Under the shelf of a bedside table, two rails 30 mm thick and 36 mm high meet a leg at each corner, and a brace is wanted there to keep the frame square when the loaded table is dragged and each foot takes up to 62 N sideways. Take as datum the point where the lines of the rails' inner faces cross: the leg's inner corner lies 23 mm in from both lines, and the shelf's underside is 27 mm above the rails' lower edges. The shelf is already in place when the brace goes in, so a power driver 52 mm across has to work from below; 12,000 braces are needed a year.

A length of pine strip, 30 x 26 mm, set across the corner at 45 degrees, braces both rails with two saw cuts. It measures 130 mm along its long side and 70 mm along the short one, with the grain along it. It passes 2.5 mm clear of the leg, so only the rails locate it.

Each mitred end gives a glue face of 42 x 26 mm, and one 4 x 45 screw pulls it tight. The counterbore leaves 22 mm of block under the head, so 23 mm of screw enters the 30 mm rail without coming through.

The screws enter the rails 64 mm from the corner point and 11 mm below the shelf. A level driver would hit the shelf, so the holes lean 10 degrees. With a long bit, the driver's body then hangs below the shelf from about 90 mm back. The holes are bored in a jig.

CAD program (CadQuery, mm):

```python
"""Corner block."""

from math import cos, radians, sin, sqrt
import cadquery as cq

BLOCK_OFF, BLOCK_W, BLOCK_H = 35, 30, 26  # corner block, standing clear of the leg
GRIP = 22
HEAD_D = 8
CLEAR_D, RECESS_D, RUN_OUT = 4.5, 10, 1
SINK_LEAD = 0.5  # the countersink begins so far above the screw's head
BLOCK_SCREW_AT, BLOCK_SCREW_Z = 64, 15
BLOCK_SLANT = 10  # these screws lean, so that a driver clears the shelf
INTO_RAIL = cq.Vector(0, -cos(radians(BLOCK_SLANT)), sin(radians(BLOCK_SLANT)))
INTO_SIDE_RAIL = cq.Vector(INTO_RAIL.y, 0, INTO_RAIL.z)
BLOCK_THROUGH = (BLOCK_OFF + BLOCK_W) * sqrt(2) - BLOCK_SCREW_AT


def screw_hole(body, joint, along, through):
    """A counterbored clearance hole through so much wood, for a screw that passes into the next piece at joint."""
    start = through + RECESS_D / 2 + RUN_OUT
    floor = GRIP + SINK_LEAD
    seat = cq.Workplane(cq.Plane(cq.Vector(joint) - along * floor, normal=along * -1))
    return (
        body.copyWorkplane(seat)
        .circle(RECESS_D / 2)
        .cutBlind(start - floor)
        .copyWorkplane(seat)
        .cskHole(CLEAR_D, HEAD_D + 2 * SINK_LEAD, 90, depth=floor + RUN_OUT)
    )


near, far = BLOCK_OFF * sqrt(2), (BLOCK_OFF + BLOCK_W) * sqrt(2)
block = (
    cq.Workplane("XY")
    .polyline([(near, 0), (far, 0), (0, far), (0, near)])
    .close()
    .extrude(BLOCK_H)
)
block = screw_hole(block, (BLOCK_SCREW_AT, 0, BLOCK_SCREW_Z), INTO_RAIL, BLOCK_THROUGH)
block = screw_hole(block, (0, BLOCK_SCREW_AT, BLOCK_SCREW_Z), INTO_SIDE_RAIL, BLOCK_THROUGH)

result = block
```
